Two small levers in a prosthetic hand swing on a larger one and share the pull between fingers. This part is the bearing on which one small lever turns.
- The small lever is toughened steel, 2 mm thick, with a reamed hole of 4.5 mm, chamfered 0.3 mm at the mouth where this part enters. It swings up to 15° each way and must stay free when all is tightened.
- The larger lever is flat steel with an M3 thread at the pivot. An M3 button-head screw, with a head of 5.7 mm, holds this part down on it.
- Load across the pivot: about 210 N in a normal grip. It reaches 1,200 N for a moment if one outer finger alone stalls the drive.
- One million small swings, greased, indoors.
- 40 a year.

The screw has to be tight while the lever stays loose, so the sleeve is made longer than the lever is thick. Its spigot is 2.2 mm long for a 2 mm lever, and the screw clamps the sleeve, not the lever. The 0.2 mm left over is the lever's play.

The 1.2 N m usual for an M3 screw presses about 2,000 N on the spigot's end. With a chamfer of 0.2 mm that end would be a ring of only 5.4 mm², 4.06 mm outside and 3.1 mm inside. It would bear 370 MPa, and the brass yields at about 310 MPa. So the edge is only broken, by 0.05 mm. That leaves a ring 4.36 mm outside, of 7.4 mm², which bears 270 MPa. Threadlocker keeps the screw from working loose.

The spigot is 4.46 mm, which gives 0.04 mm of running play in the hole. The bore of 3.1 mm passes the M3 screw. A flange, 7 mm across and 0.8 mm thick, keeps the lever on and carries the whole screw head.

Brass C360 runs well against steel and turns cleanly, with bore, spigot and flange in one chucking. The hole's chamfer and the spigot's broken edge leave at least 1.65 mm of the lever's thickness in contact. In a normal grip the pressure is 210 / (4.46 × 1.65) = 29 MPa. The rare stall gives about 160 MPa, which hard-drawn brass bar still stands. The chamfer of the lever's hole leads the spigot in.

The part in FreeCAD (millimetres):

```python
"""Pivot sleeve."""

import FreeCAD as App
import Part
from FreeCAD import Vector

RUN = 0.04
LEAD_IN = 0.3
LEVER_T = 2
PIVOT_D = 4.5
PIVOT_FLANGE = (7, 0.8)


def turned(*outline):
    """A round piece about z, from the corners (r, z) of half its section."""
    points = [Vector(r, 0, z) for r, z in outline]
    face = Part.Face(Part.makePolygon(points + points[:1]))
    return face.revolve(Vector(0, 0, 0), Vector(0, 0, 1), 360)


def bush_outline(bore_d, *steps, first=0.2, mouth=False):
    """Half the section of a bush: steps are (diameter, length) from z = 0, with a lead-in at both ends (first is the size of the one at z = 0), and one at the bore's upper mouth if a shaft enters there."""
    corners, z = [], 0
    for d, length in steps:
        corners += [(d / 2, z), (d / 2, z + length)]
        z += length
    (r0, _), (r1, _), lead, r = corners[0], corners[-1], 0.2, bore_d / 2
    return [(r, 0), (r0 - first, 0), (r0, first), *corners[1:-1], (r1, z - lead), (r1 - lead, z), *([(r + LEAD_IN, z), (r, z - LEAD_IN)] if mouth else [(r, z)])]


result = turned(*bush_outline(3.1, (PIVOT_D - RUN, LEVER_T + 0.2), PIVOT_FLANGE, first=0.05))  # the screw clamps this end, so its edge is only broken
Part.show(result)
```
